- Sits in a toy dart barrel between the spring and the dart, passes on the push, and must stay behind when the dart leaves.
- Barrel: a bore that tapers from 6.94 mm at the breech to 6.5 mm, 25 mm further on, where a ledge narrows it to 5.7 mm.
- Spring: 6.3 mm outside, 0.5 mm wire, 4.9 N when cocked. It fills the bore up to 8.5 mm from the breech.
- Dart: a 4 mm tail passes through this part, and a 5.5 mm shoulder rests on it, 13 mm from the breech when cocked. Near its end the tail has a thinner neck, 3.9 mm long with its cone, which must not catch or let the tail drop out of line.
- Stroke 12 mm, a few thousand shots, no grease.
- Five go into each toy by hand: 500,000 a year.

Between spring and shoulder there are 4.5 mm, and the ring fills them. That is also longer than the dart's 3.9 mm neck, so some full-width tail is always inside the ring, at worst just within the mouths of its hole, and the dart stays nearly in line on its way out.

The outside is 6.3 mm. It runs free where the barrel is tightest, at 6.5 mm, and still can't pass the 5.7 mm ledge. The hole is 4.2 mm for the 4 mm tail. Both ends of it have a 0.4 mm cone, which leads the tail in when the child loads and the barb out when the dart leaves. With both ends alike, the ring can go in either way round, which matters with five a toy fitted by hand.

Acetal slides dry, and injection moulding suits half a million a year. The gate's stub would scratch the barrel, so it sits on a flat cut 0.4 mm deep into the rim.

The part in FreeCAD (millimetres):

```python
"""Dart pusher. Passes the spring's force to the dart's shoulder and stays in the barrel; longer than the dart's neck, it keeps the tail in line."""

import FreeCAD as App
import Part
from FreeCAD import Vector

END_PLAY = 0.2
SHOULDER = 13
TAIL_D = 4
CHAMBER = 6.5
PUSHER_T = 4.5
PUSHER_FLAT = 2.75


def bore(d, w0, w1):
    return Part.makeCylinder(d / 2, w1 - w0, Vector(0, 0, w0))


def lead_in(d, w, way, size):
    """The cone at the mouth of a bore that runs from w in the given sense."""
    return Part.makeCone(d / 2 + size, d / 2 - 0.1, size + 0.1, Vector(0, 0, w), Vector(0, 0, way))


pusher = bore(CHAMBER - END_PLAY, SHOULDER - PUSHER_T, SHOULDER)
pusher = pusher.cut(Part.makeBox(CHAMBER - PUSHER_FLAT, 2 * CHAMBER, SHOULDER, Vector(PUSHER_FLAT, -CHAMBER, 0)))  # keeps the gate's vestige off the chamber's wall
pusher = pusher.cut(bore(TAIL_D + END_PLAY, SHOULDER - PUSHER_T, SHOULDER))
for w, way in ((SHOULDER - PUSHER_T, 1), (SHOULDER, -1)):  # either way round
    pusher = pusher.cut(lead_in(TAIL_D + END_PLAY, w, way, 0.4))

result = pusher.removeSplitter()
Part.show(result)
```
